Eight of these stand round the underside of a home robot, 5 mm clear of the floor, and catch it when it leans; that makes 1,600 a year. Each is held against a flat 3 mm plastic floor, whose underside is 19 mm above the room's floor, by an M4 screw that reaches through into a tapped steel spacer, and a caster's well leaves room for 43 mm across. Toward the robot's rim the plastic floor is flat for only 6.6 mm from the screw's axis, then curves up. When the robot drives forwards or backwards over a 12.7 mm door sill, the foot meets the sill first and must ride up on it, and in a fall it may carry 320 N alone on a hard floor.

The foot has to slide as well as stand, so I make it a cone of acetal, which is slippery, tough and kind to floors. The cone widens from a 13 mm sole to 38 mm over a height of 9 mm, a slope of about 36°. It ends 14 mm above the floor, so a 12.7 mm sill always meets the slope and never an upright face. Being round, it works from every side and needs no alignment.

The total height is 14 mm, which leaves the 5 mm gap. The screw head sits in a well 8.5 mm wide and 4 mm deep, where it can't scratch the floor. The ring of sole left round the well is 76 mm², so 320 N presses it with 4.2 MPa, which acetal carries easily. Toward the robot's rim the foot stands 12.4 mm out past the flat of the plastic floor, but the sole, with its radius of 6.5 mm, still lies under the flat.

It is a plain turned part from bar: cone and well in one chucking, then parted off and faced.

The model, in build123d:

```python
"""Foot. Screwed through the skirt to a post of the chassis. Origin in its sole."""

from build123d import *

CLEAR = {2.2: 2.5, 2.9: 3.2, 3: 3.4, 3.5: 4, 4: 4.5, 5: 5.5}  # clearance holes
WALL = 3  # formed shells
LEAD = 0.5  # lead-in chamfers
CHASSIS_Z = 72
FOOT_LIFT = 5
FOOT_D = 38
FOOT_SOLE = 13
FOOT_RAMP = 9
FOOT_WELL = (8.5, 4)
SKIRT_POST = 50
SKIRT_FOOT = (179, CHASSIS_Z - SKIRT_POST - WALL)


def turned(profile):
    """Half section for a revolve about Z, from (diameter, z) or (diameter, z, chamfer)."""
    points = [Vector(p[0] / 2, 0, p[1]) for p in profile]
    outline = []
    for k, p in enumerate(points):
        cut = profile[k][2] if len(profile[k]) > 2 else 0
        outline += [p + (q - p).normalized() * cut for q in (points[k - 1], points[(k + 1) % len(points)])] if cut else [p]
    return Face(Wire.make_polygon(outline))


def foot_outside():
    return [(FOOT_SOLE, 0), (FOOT_D, FOOT_RAMP), (FOOT_D, SKIRT_FOOT[1] - FOOT_LIFT, LEAD)]


def foot_inside():
    return [(CLEAR[4], SKIRT_FOOT[1] - FOOT_LIFT), (CLEAR[4], FOOT_WELL[1]), FOOT_WELL, (FOOT_WELL[0], 0)]


with BuildPart() as part:
    revolve(turned([*foot_outside(), *foot_inside()]), Axis.Z)

result = part.part
```
